In a laser cladding head, one section of the optical stack guides the focusing lens while the operator moves it by ±5 mm. Levels are measured down from its upper joint; the lower joint is at 43 mm. The section above has a recess 60 mm across and 4.2 mm deep, and the one below sends up a spigot 59.85 mm across and 4 mm high. The beam needs 44 mm. The lens sits in a cell 59.95 mm across and 26 mm long, whose middle is at 21 mm when centred. A 3 mm pin links the cell's middle to a hand ring of 76 mm bore that slides outside. Tie rods leave a radius of 47 mm free. Metal powder outside must not reach the lens. Quantity: 40 a year.

Guide, stops and joints all share one axis, so this is a turned part, in 6061-T6. 

The outside is 75.95 mm for the ring and the bore 60 mm for the cell, which leaves 8 mm of wall. The bore ends 3 mm below the upper joint. With the lower spigot reaching up to 39 mm, the cell has 36 mm of room: its own 26 mm and the 10 mm of travel. A 59.96 mm spigot with a 44 mm beam hole centres the section above.

The pin's slot is 3.2 mm wide and 13.6 mm long. It leaves the pin 0.3 mm at each end of travel, so the cell stops on its faces and the pin isn't bent. The cell always reaches at least 8 mm either side of the slot's middle, against the slot's 6.8 mm, and so keeps it shut to powder.

CAD program (OpenSCAD, mm):

```openscad
// Focus barrel. z points up along its axis, and the origin lies 181 above the upper joint.

$fn = 192;

LEAD_IN = 0.5;
SLIP = 0.05;
SPIGOT_D = 60;
SPIGOT_H = 4;
BEAM_D = 44;
FOCUS_TOP = -181;
GLASS_TOP = -224;
FOCUS_BARREL_D = 76;
FOCUS_RING_D = 83;
FOCUS_PIN_Z = -202;
FOCUS_TRAVEL = 5;
FOCUS_PIN_D = 3;
FOCUS_SLOT = [2 * FOCUS_TRAVEL + 0.4, FOCUS_PIN_D + 0.2];  // for the pin: between its centres, and its width
CELL_BOTTOM = -215;
CELL_L = 26;
CELL_TOP = CELL_BOTTOM + CELL_L;

function spigot(top, play = 0.04) =
    let (r = (SPIGOT_D - play) / 2)
    [
        [r, top],
        [r, top + SPIGOT_H - LEAD_IN],
        [r - LEAD_IN, top + SPIGOT_H],
        [BEAM_D / 2, top + SPIGOT_H]
    ];

module pin_slot() {
    depth = 13;
    for (side = [-1, 1])
        translate([0, FOCUS_RING_D / 2 - depth, FOCUS_PIN_Z + side * FOCUS_SLOT[0] / 2])
            rotate([-90, 0, 0])
                cylinder(d = FOCUS_SLOT[1], h = depth);
}

// The lens's cell slides in it, and the ring on it.
module focus_barrel() {
    r = (FOCUS_BARREL_D - SLIP) / 2;
    roof = CELL_TOP + FOCUS_TRAVEL;
    difference() {
        rotate_extrude()
            polygon(concat(
                [
                    [BEAM_D / 2, roof],
                    [SPIGOT_D / 2, roof],
                    [SPIGOT_D / 2, GLASS_TOP + LEAD_IN],
                    [SPIGOT_D / 2 + LEAD_IN, GLASS_TOP],
                    [r - LEAD_IN, GLASS_TOP],
                    [r, GLASS_TOP + LEAD_IN],
                    [r, FOCUS_TOP - LEAD_IN],
                    [r - LEAD_IN, FOCUS_TOP]
                ],
                spigot(FOCUS_TOP)
            ));
        hull() pin_slot();
    }
}

focus_barrel();
```
